Two arms lift a crawler's camera. This part turns them from inside the sealed deck.

Distances are from the middle plane, alike on both sides unless noted.
- Bearings 12 × 21 × 5 at 20 to 25, each against an inner shoulder in the deck. They must also hold the part endways.
- Two 12 mm lip seals a side, 26.5 to 34.5.
- Arms, 8 mm thick, at 36.5 to 44.5, with hexagonal holes 10 mm across flats. Both must stand at the same angle without end play, and come off for service.
- Worm wheel: bore 12.03, 4 mm cross pin at 11.5 on the right. The pin stands upright when the arms reach forward 40° above level; a corner of each arm's hexagon points along the arm.
- Angle sensor: bore 12.02, at 8 to 16 on the left.
- Static torque: 32 N m, at worst all on one arm.
- Wheel and sensor are in place before this part slides through them.
- Sewage at both ends; 120 a year.

Wheel and sensor must slide over one end, so nothing may be thicker than the 12 mm journal. The part is a straight bar of tempered martensitic stainless, which resists sewage fairly well and gives the seals a harder track than soft 303.

The middle is 12.006 mm for a tight fit in the bearings. From the bearings outward it drops to 11.94, so the seals' tracks aren't scratched in assembly. Circlip grooves just outside both bearings hold the shaft endways.

Hexagons 9.92 mm across flats are milled at both ends in one angular position, so the arms rise together. They are the weakest section: 5.3 × 32,000 / 9.92³ = 174 MPa with everything on one arm, and about 6 % more for the thread inside.

The ends stop 0.3 mm short of the arms' outer faces. A screw and washer in each M5 end thread therefore clamp the arm on the hexagon's shoulder. A 4 mm cross hole takes the wheel's pin.

The part in build123d (millimetres):

```python
"""Cross shaft. z runs to the right from the middle plane, x down and y forward, with the arms 40 degrees above level."""

from build123d import *

SIDES = (-1, 1)
RIGHT = (1, 0, 0)
PITCH = {1.6: 0.35, 2: 0.4, 2.5: 0.45, 3: 0.5, 4: 0.7, 5: 0.8, 6: 1}  # ISO 261 coarse
LEAD = 0.4  # lead-in of seats and shaft ends
TIGHT = 0.006  # k5 on a bearing journal
TRACK = 0.06  # a seal's track lies this much under the bearing's journal
LIFT = 40
LIFT_ARM_X = 36.5
LIFT_ARM_T = 8
SHAFT_HEX = 10
HEX_PLAY = 0.08  # off the shaft, across flats; the end screw clamps the arm on the shoulder
SHAFT_BEARING = (12, 21, 5)
SHAFT_BEARING_X = 20
WHEEL_PIN_X = 11.5


def at(point, z, x=None):
    """A place with its z axis, and its x axis if that matters."""
    return Location(Plane(point, x_dir=x, z_dir=z))


def section(points):
    """Half section of a turned shape, from (diameter, z) corners."""
    with BuildSketch(Plane.XZ) as half:
        with BuildLine():
            Polyline([(d / 2, z) for d, z in points], close=True)
        make_face()
    return half.sketch


def turned(points):
    with BuildPart() as piece:
        revolve(section(points), Axis.Z)
    return piece.part


def holes(points, out, steps, lead=0):
    """Holes in a face that looks along out, from (diameter, depth) corners."""
    d = steps[0][0]
    mouth = [(d + 2 * lead, 0), (d, lead)] if lead else [(d, 0)]
    corners = [(0, 0), *mouth, *steps, *([(0, steps[-1][1])] if steps[-1][0] else [])]
    tool = turned([(d, -deep) for d, deep in corners])
    with Locations(*[at(p, out) for p in points]):
        add(tool, mode=Mode.SUBTRACT)


def drilled(points, out, d, deep, lead=0):
    holes(points, out, [(d, deep)], lead)


def tapped(points, out, m, deep):
    """Blind threads, with the tap drill two pitches deeper."""
    core, floor = m - PITCH[m], deep + 2 * PITCH[m]
    holes(points, out, [(m, deep), (core, deep), (core, floor), (0, floor + 0.3 * core)])


def rod(d, z0, z1, lead=LEAD):
    """Corners of an outside diameter with both edges broken, from z0 up to z1."""
    return [(d - 2 * lead, z0), (d, z0 + lead), (d, z1 - lead), (d - 2 * lead, z1)]


SHAFT_END_X, SHAFT_CLIP_X = LIFT_ARM_X + LIFT_ARM_T - 0.3, SHAFT_BEARING_X + SHAFT_BEARING[2]


def cross_shaft_section():
    """The seals go on over a fitting sleeve that covers the hexagon and its shoulder."""
    d, track = SHAFT_BEARING[0] + TIGHT, SHAFT_BEARING[0] - TRACK
    half = [(d, SHAFT_CLIP_X - 0.3), (track, SHAFT_CLIP_X), (11.5, SHAFT_CLIP_X), (11.5, SHAFT_CLIP_X + 1.1), (track, SHAFT_CLIP_X + 1.1),  # DIN 471 groove
            *rod(track, 0, SHAFT_END_X, 1)[2:], (0, SHAFT_END_X)]
    return [*[(d, -z) for d, z in reversed(half)], *half]


d = SHAFT_BEARING[0] + TIGHT
with BuildPart() as shaft:
    revolve(section(cross_shaft_section()), Axis.Z)
    for s in SIDES:
        with BuildSketch(Plane.XY.offset(s * LIFT_ARM_X)):
            Circle(d)
            RegularPolygon((SHAFT_HEX - HEX_PLAY) / 2, 6, major_radius=False, rotation=90 + LIFT, mode=Mode.SUBTRACT)
        extrude(amount=s * LIFT_ARM_T, mode=Mode.SUBTRACT)
        tapped([(0, 0, s * SHAFT_END_X)], (0, 0, s), 5, 10.5)
    drilled([(d / 2, 0, WHEEL_PIN_X)], RIGHT, 4, d)

result = shaft.part
```
